Each end of a 16 mm bore air cylinder needs a soft stop for its piston; 100,000 stops are needed a year.

- Datum: the end face of the cap, 15.5 mm across. The piston must come to rest 2 mm above it.
- The cap has a recess 13 mm across and 1.5 mm deep, undercut to 13.6 mm over its lowest 0.8 mm. The stop must stay there without glue.
- The piston's flat face is 14.9 mm across. A nut 9.24 mm over its corners passes through the stop at one end, a 6 mm rod at the other.
- Absorb 0.15 J while the air pushes with 201 N, without metal touching metal, up to 70 °C.
- Air arrives through the middle. It must also reach the rim of the piston's face at the start of a stroke, even at 0.15 MPa.

TPU is tough and elastic, and moulding forms the snap bead at no extra cost. The bead is 13.6 mm across on a 13 mm foot. It squeezes through the recess's mouth and opens in the undercut.

The head is 15 mm across, so it reaches just past the edge of the piston's flat face, and is 2 mm thick. The 10 mm bore passes both nut and rod. With a 30 MPa modulus over 98 mm² and 3.5 mm of height, the stiffness is 840 N/mm. Energy and air together then compress it 0.9 mm with 740 N. If heat halves the stiffness it gives 1.45 mm, which still leaves 0.55 mm between the metal faces.

Four notches, 2 mm wide and 0.6 mm deep, lead air outward from the bore. At rest 201 N squeezes the pad only 0.24 mm, so they stay open.

The model, in build123d:

```python
"""Impact pad. Origin: the floor of the cap's recess, 1.5 mm below the cap's end face; +z points to the piston."""

from build123d import *

LEAD_IN = 0.3  # height of the bead's full width, above its taper
PAD_D, PAD_BORE, PAD_H = 15, 10, 3.5  # its head lies on the cap's end face, so that metal never meets metal
PAD_FOOT_D, PAD_SEAT = 13, 1.5  # its foot stands in a recess
BEAD_D, BEAD_H = 13.6, 0.8  # snaps into an undercut
VENTS, VENT_W, VENT_DEPTH = 4, 2, 0.6  # let air reach the whole piston


def half_section(outline):
    """The sketch of a round piece, from the (radius, z) corners of its half section."""
    with BuildSketch(Plane.XZ) as section:
        with BuildLine():
            Polyline(*outline, close=True)
        make_face()
    return section.sketch


r, bead = PAD_FOOT_D / 2, BEAD_D / 2
foot = [(r, 0), (bead, BEAD_H - LEAD_IN), (bead, BEAD_H), (r, BEAD_H), (r, PAD_SEAT)]
with BuildPart() as pad:
    revolve(half_section([(PAD_BORE / 2, 0), *foot, (PAD_D / 2, PAD_SEAT), (PAD_D / 2, PAD_H), (PAD_BORE / 2, PAD_H)]), Axis.Z)
    with BuildSketch(Plane.XY.offset(PAD_H)):
        with PolarLocations((PAD_D + PAD_BORE) / 4, VENTS):
            Rectangle(PAD_D - PAD_BORE, VENT_W)
    extrude(amount=-VENT_DEPTH, mode=Mode.SUBTRACT)

result = pad.part
```
